Please design the member that joins the two track beams of a crawler chassis and carries the deck. We need 200 a year.

Measure from the machine's centre line. The beams are 80 wide and 60 high, their corners rounded to 10, with inner faces at 470 each side; your top must be level with theirs. Two deck pads sit on top at 290 each side, each 100 across the machine and 50 along it. Two rack tubes, 40 wide, cross the top at 145 each side.

Allow 2.5 kN on each deck pad, bumps included. When the chassis stands on opposite corners, one end of the member is also pushed up and the other down by 3.2 kN. It lives in mud and is hosed down.

The member has to bridge 940 between the beams and take bending at its ends as well as under the pads. A sawn rectangular tube does both without tooling.

I choose 80 x 60 x 4 in S355. The 60 height matches the beams, so top and bottom lie level with theirs. The 80 width leaves a flat of 64 between the rounded corners, enough for the 50 pad and a weld along each edge.

Adding both load cases at one section, which is pessimistic, gives 3.2 kN × 470 + 2.5 kN × 180 = 1.95 kN m. Over 18,700 mm³ that is about 105 MPa against a yield of 355.

The ends are square cuts, welded all round to the beams. That shuts the tube, so a 6 mm vent in the middle of the bottom wall lets hot air out during welding and water out afterwards. Along the top and bottom, the beams' rounded corners leave a gap that opens from 2 mm at the inside of the tube's wall to 10 at the outside. It must be filled flush with weld through the whole wall, because these two walls carry most of the bending.

The part in build123d (millimetres):

```python
"""Cross member."""

from build123d import *

TRACK_Y = 510
BEAM = (80, 60, 4)  # tubes: width, height, wall; their corners have twice the wall as radius
BEAM_W, BEAM_H = BEAM[:2]
SPAN = 2 * TRACK_Y - BEAM_W
VENT_D = 6
TOP = (Align.CENTER, Align.CENTER, Align.MAX)
size = BEAM
length = SPAN
vent = True

width, height, wall = size
with BuildPart() as p:
    with BuildSketch(Plane.YZ):
        RectangleRounded(width, height, 2 * wall)
        RectangleRounded(width - 2 * wall, height - 2 * wall, wall, mode=Mode.SUBTRACT)
    extrude(amount=length / 2, both=True)
    if vent:
        Cylinder(VENT_D / 2, height, align=TOP, mode=Mode.SUBTRACT)

result = p.part
```
